Design the piece that joins an alumina insulator to a stainless flange, vacuum-tight, although cooling from the joining heat shrinks the steel about 0.02 mm more on the radius than the ceramic. From the flange's air face as zero, the flange offers a seat 7.2 mm across and 3.5 mm deep with a 1 mm corner radius and a 4.5 mm hole below it; the insulator's 6.5 mm spigot reaches from 1.9 to 3.7 mm, where a 45° shoulder widens it to 7 mm, and a 1.5 mm pin at 1,000 V DC runs down the axis. The next such joint is 9.72 mm away, the insulator presses down with 16 N, air at up to 1.5 bar acts outside with vacuum inside, bakes reach 400 °C, and 8,000 are needed a year.

The wall has to bend so that the ceramic does not. Kovar expands nearly as alumina does, and a cup drawn from strip gives an even 0.25 mm wall; 8,000 a year pays for the dies.

Outside it is 7.14 mm, 0.03 mm a side in the seat, because the steel opens the gap further at brazing heat. Its 1 mm outside corner matches the seat. Inside it is 6.64 mm, which leaves 0.07 mm a side for the ceramic's metal coats and the filler. The straight lap on the spigot is about 1.5 mm, or six walls. Between the flange's face and the spigot, 1.9 mm of wall is left, less the filler at its foot, to take up the 0.02 mm.

The top flares to 9.2 mm, 0.5 mm short of the next sleeve. Its 0.5 mm bend carries the shoulder, and the lip holds a filler ring. The floor is pierced at 4.5 mm, which keeps 1.5 mm round the live pin.

The part in build123d (millimetres):

```python
"""Sleeve. Its free wall, between foot fillet and spigot, takes up the flange's greater expansion. The flange's back is z = 0."""

from math import radians, tan
from build123d import *

PIN_HOLE = 4.5  # leaves 1.5 of vacuum round each pin
SEAT_D, SEAT_DEPTH, SEAT_CORNER = 7.2, 3.5, 1  # rounded like the sleeve, so that no gas is trapped under it
SLEEVE_GAP = 0.03  # in its seat; 0.02 when plated, and under 0.05 in the furnace, where the flange grows more
SLEEVE_WALL = 0.25  # thin, to bend between its foot and the ceramic
SLEEVE_R = SEAT_D / 2 - SLEEVE_GAP - SLEEVE_WALL  # inside
LIP_ROOT, LIP_R, LIP_ANGLE = 4, 4.6, 80
LIP_BEND = 2 * SLEEVE_WALL  # on the ceramic's side
CERAMIC_L = 13.5
LIP_TOP = LIP_ROOT + (LIP_R - SLEEVE_R) / tan(radians(LIP_ANGLE))
SLEEVE_INSIDE = [(0, SLEEVE_WALL - SEAT_DEPTH), (SLEEVE_R, SLEEVE_WALL - SEAT_DEPTH), (SLEEVE_R, LIP_ROOT), (LIP_R, LIP_TOP)]
SLEEVE_RADII = [SEAT_CORNER - SLEEVE_WALL, LIP_BEND]


def drawn_cup(inside, radii, wall, hole):
    """A cup of even wall on its inside line, with its floor pierced."""
    with BuildPart() as cup:
        with BuildSketch(Plane.XZ):
            with BuildLine():
                FilletPolyline(*inside, radius=radii)
                offset(amount=wall, side=Side.RIGHT)
            make_face()
        revolve(axis=Axis.Z)
        Hole(hole / 2)
    return cup.part


with BuildPart() as sleeve:
    add(drawn_cup(SLEEVE_INSIDE, SLEEVE_RADII, SLEEVE_WALL, PIN_HOLE))
    Cylinder(LIP_R, 2 * CERAMIC_L, mode=Mode.INTERSECT)  # the trimmed lip

result = sleeve.part
```
